We need 10,000 forks a year for the trailing caster of an indoor robot. With the floor as zero height, a fixed vertical pin of 4 mm is the swivel, and a washer above the fork sits at 41 mm. The pin's head, 7 mm across, carries the fork from below at 31.8 mm. The wheel is 30 mm across and 12 mm wide, and turns on a 3 mm steel axle, knurled under its head, 11 mm behind the swivel, 15 mm up. Everything must turn freely within 32 mm of the swivel. The load is 5 N at rest and 50 N when the robot is set down hard. Door strips 6 mm high pass beneath. Nobody will oil it.

An unoiled swivel on a steel pin suggests nylon, which runs dry and takes knocks. I mould the fork in PA6 as a bridge with two cheeks and a hub on top. The hub and roof together give the pin 9 mm of bearing length in a 4.2 mm hole, against the tilt that 50 N at 11 mm of trail causes. The cheeks stand 12.6 mm apart at the top, 0.3 mm clear of each side of the wheel, and are a little over 2 mm thick at their lower ends. They stop 10.5 mm above the floor, so a 6 mm strip passes under. The roof is 2 mm above the wheel. The front is cut away at a slant, where the cheeks carry nothing. The axle's hole is 2.96 mm, so the axle presses in. A moulded hole can vary by as much as those 0.04 mm, so it is the knurl that holds the axle. One side pin in the mould forms both axle holes.

The model, in FreeCAD:

```python
"""Caster fork. About its swivel, standing on the floor"""

import math
import FreeCAD as App
import Part
from FreeCAD import Vector

DRAFT = 0.7  # degrees, on ribs and bosses
CASTER_TRAIL = 11
CASTER_R = 15
CASTER_W = 12
CASTER_PIN = 4
CASTER_AXLE = 3
FORK_Z = 32
FORK_HUB_Z = 41


def tan(degrees):
    return math.tan(math.radians(degrees))


def rod(a, b, d, d_end=None):
    """A cylinder or cone from a to b."""
    a = Vector(*a)
    way = Vector(*b) - a
    if d_end is None:
        return Part.makeCylinder(d / 2, way.Length, a, way)
    return Part.makeCone(d / 2, d_end / 2, way.Length, a, way)


def hole(x, y, z0, z1, d):
    return rod((x, y, z0), (x, y, z1), d)


def peg(x, y, root, tip, d, draft=DRAFT):
    """A drafted boss or core pin, d across at its tip."""
    return rod((x, y, root), (x, y, tip), d + 2 * abs(tip - root) * tan(draft), d)


def oblong(x0, x1, y0, y1, z):
    return Part.makePolygon([Vector(x0, y0, z), Vector(x1, y0, z), Vector(x1, y1, z), Vector(x0, y1, z), Vector(x0, y0, z)])


def block(x0, x1, y0, y1, root, tip, draft=DRAFT):
    """A drafted rib or pocket with these sizes at its tip."""
    g = abs(tip - root) * tan(draft)
    return Part.makeLoft([oblong(x0 - g, x1 + g, y0 - g, y1 + g, root), oblong(x0, x1, y0, y1, tip)], True, True)


def fin(x0, x1, corners):
    """A flat rib across x with this outline in y and z."""
    outline = Part.makePolygon([Vector(x0, y, z) for y, z in corners + corners[:1]])
    return Part.Face(outline).extrude(Vector(x1 - x0, 0, 0))


top, inside, back = FORK_Z + 2.6, CASTER_W / 2 + 0.3, CASTER_TRAIL + 4.5
part = block(-inside - 2.4, inside + 2.4, -5.5, back, top, CASTER_R - 4.5)
part = part.cut(block(-inside, inside, -10, 20, 5, FORK_Z))
part = part.cut(fin(-12, 12, [(-7, FORK_Z - 1), (-7, 9), (CASTER_TRAIL - 2.5, 9)]))
part = part.fuse(peg(0, 0, top, FORK_HUB_Z, 8.6)).removeSplitter()
part = part.cut(hole(0, 0, FORK_Z - 1, FORK_HUB_Z + 1, CASTER_PIN + 0.2))
part = part.cut(rod((-12, CASTER_TRAIL, CASTER_R), (12, CASTER_TRAIL, CASTER_R), CASTER_AXLE - 0.04))

result = part
Part.show(result)
```
